- Connects the slider of a toy gripper to one jaw, so that the jaw shuts as the slider advances.
- Slider end: a 4.6 mm post, in a gap 4.8 mm high. The link turns on it.
- Jaw end: 37.8 mm away. A 4 mm peg comes down through the jaw and ends 4.25 mm under the jaw's lower face. The link must hold the peg fast, stop it at that depth and let the jaw turn on it.
- The jaw's lower face is level with the top of the gap at the slider.
- Force along the link: 19 N in push, about 5 N in pull.
- A child presses the peg in by hand.
- 100,000 a year; the same piece should serve left and right.

Strength isn't the question here. The body is 6.4 mm wide and 4.3 mm deep, with a channel in its top, and has 17.8 mm² of section. So 19 N gives about 1 MPa in plain push. But the jaw, 9.25 mm high at the peg, bears on the peg above the link. With the force at the jaw's mid-height, 7.5 mm above the section's centroid, the link also bends under 19 × 7.5 = 143 N·mm. Its section modulus is 10.4 mm³, so that adds about 14 MPa and makes 15 MPa in all, against some 40 MPa at yield. ABS does, and the channel keeps the moulding even in thickness.

The eye on the slider's post is bored 4.85 mm, for 0.25 mm of play. At 4.3 mm the link leaves 0.5 mm free in the gap.

The jaw's end is blind. Its floor, 1.1 mm thick, stops the peg at the right depth, so the jaw above keeps its end play however hard the child presses. Three fine ribs, 3.6 mm long, grip the peg 0.2 mm tight. I estimate a push of about 60 N, to be tested. Both eyes are 8.2 mm across. The link is symmetrical about its length, so one mould serves both sides.

CAD program (build123d, mm):

```python
"""Link."""

from functools import cache
from math import hypot, radians, tan
from build123d import *

DRAFT = 1.0
RIB_DRAFT = 0.6  # thin walls, ribs and bores
WALL = 1.6
PLAY = 0.25  # running fits
CRUSH, CRUSH_D, RELIEF = 0.2, 0.8, 0.15  # push fits hold by round crush ribs: interference, the ribs' size and the play between them
PEG_RIB_D = 0.5  # finer ribs, which spare the thin hubs round the pegs
PEG_RIBS = 3
PEG_RIB_L = 3.6
LEAD = 0.4  # lead-in chamfers
BOSS_D = 4.6
SLIDER_Y = -115.2
SLIDER_X = 15.5
JAW_Y = -150.2
JAW_BOSS = (38.5, 5)
LINK_W, LINK_T, LINK_EYE_D, LINK_FLOOR = 6.4, 4.3, 8.2, 1.1
PEG_D = 4
PEG_SEAT = -4  # each peg is pushed home on the floor of a blind hole, which leaves the jaws their end play
LINK_SPAN = (JAW_BOSS[0] - SLIDER_X, JAW_Y + JAW_BOSS[1] - SLIDER_Y)
LINK_L = hypot(*LINK_SPAN)


def oblong(x0, x1, y0, y1, r=0):
    with BuildSketch(mode=Mode.PRIVATE) as sketch:
        with Locations(((x0 + x1) / 2, (y0 + y1) / 2)):
            Rectangle(abs(x1 - x0), abs(y1 - y0))
        if r:
            fillet(sketch.vertices(), r)
    return sketch.sketch


def disc(d, x=0, y=0):
    with BuildSketch(mode=Mode.PRIVATE) as sketch:
        with Locations((x, y)):
            Circle(d / 2)
    return sketch.sketch


def outline(*corners):
    """A polygon through (x, y), or (x, y, radius) where the corner is round."""
    with BuildSketch(mode=Mode.PRIVATE) as sketch:
        Polygon(*[corner[:2] for corner in corners], align=None)
        for corner in corners:
            if len(corner) > 2:
                fillet(sketch.vertices().sort_by_distance(corner[:2])[0], corner[2])
    return sketch.sketch


def rise(sketch, z0, z1, mode=Mode.ADD, taper=DRAFT, edge=0):
    """Extrudes a plan from z0 to z1, up or down; it narrows by the draft on its way, and edge rounds its far end."""
    with BuildPart(mode=Mode.PRIVATE) as feature:
        extrude(sketch, amount=abs(z1 - z0), dir=(0, 0, 1))
        if taper:
            draft(feature.faces().sort_by(Axis.Z)[1:-1], Plane.XY, taper)
        if edge:
            fillet(feature.edges().group_by(Axis.Z)[-1], edge)
    solid = feature.part if z1 > z0 else feature.part.mirror(Plane.XY)
    add(solid.moved(Pos(0, 0, z0)), mode=mode)


def pocket(sketch, z0, z1, taper=RIB_DRAFT):
    """Sinks a plan from its mouth at z0 to z1."""
    rise(sketch, z0, z1, Mode.SUBTRACT, taper)


def bore(d, z0, z1, taper=0):
    """A hole that is entered at z0, with a lead-in, and has its size at z1."""
    way, mouth = 1 if z1 > z0 else -1, d / 2 + abs(z1 - z0) * tan(radians(taper))
    with BuildPart(mode=Mode.PRIVATE) as feature:
        revolve(Plane.XZ * outline((0, z0), (mouth + LEAD, z0), (mouth, z0 + way * LEAD), (d / 2, z1), (0, z1)), Axis.Z)
    add(feature.part, mode=Mode.SUBTRACT)


def crush_rib(length, d=CRUSH_D):
    """A round rib up from z = 0, with a pointed lead-in. It grips with its crest, at x = 0; its wall is toward +X."""
    r = d / 2
    with BuildPart(mode=Mode.PRIVATE) as rib:
        revolve(Plane.XZ * outline((0, 0), (r, 0), (r, length - d), (r / 4, length), (0, length)), Axis.Z)
    add(rib.part.moved(Pos(r, 0)))


def peg_seat(mouth):
    """A blind hole from its mouth down to the floor that stops a peg, with fine crush ribs at its lower end."""
    bore(PEG_D + RELIEF, mouth, PEG_SEAT, RIB_DRAFT)
    with PolarLocations((PEG_D - CRUSH) / 2, PEG_RIBS), Locations((0, 0, PEG_SEAT)):
        crush_rib(PEG_RIB_L, PEG_RIB_D)


@cache
def make_link():
    """From the slider's post, along +X, to the peg at the jaw. The link's top is at z = 0, 0.25 mm under the jaw's lower face."""
    with BuildPart() as link:
        rise(oblong(0, LINK_L, -LINK_W / 2, LINK_W / 2), 0, -LINK_T, edge=0.4)
        for x, depth in ((0, -LINK_T), (LINK_L, PEG_SEAT - LINK_FLOOR)):
            rise(disc(LINK_EYE_D, x), 0, depth)
        pocket(oblong(LINK_EYE_D / 2, LINK_L - LINK_EYE_D / 2, 1.4 - LINK_W / 2, LINK_W / 2 - 1.4), 0, WALL - LINK_T, DRAFT)
        bore(BOSS_D + PLAY, -LINK_T, 0)
        with Locations((LINK_L, 0)):
            peg_seat(0)
    return link.part


result = make_link()
```
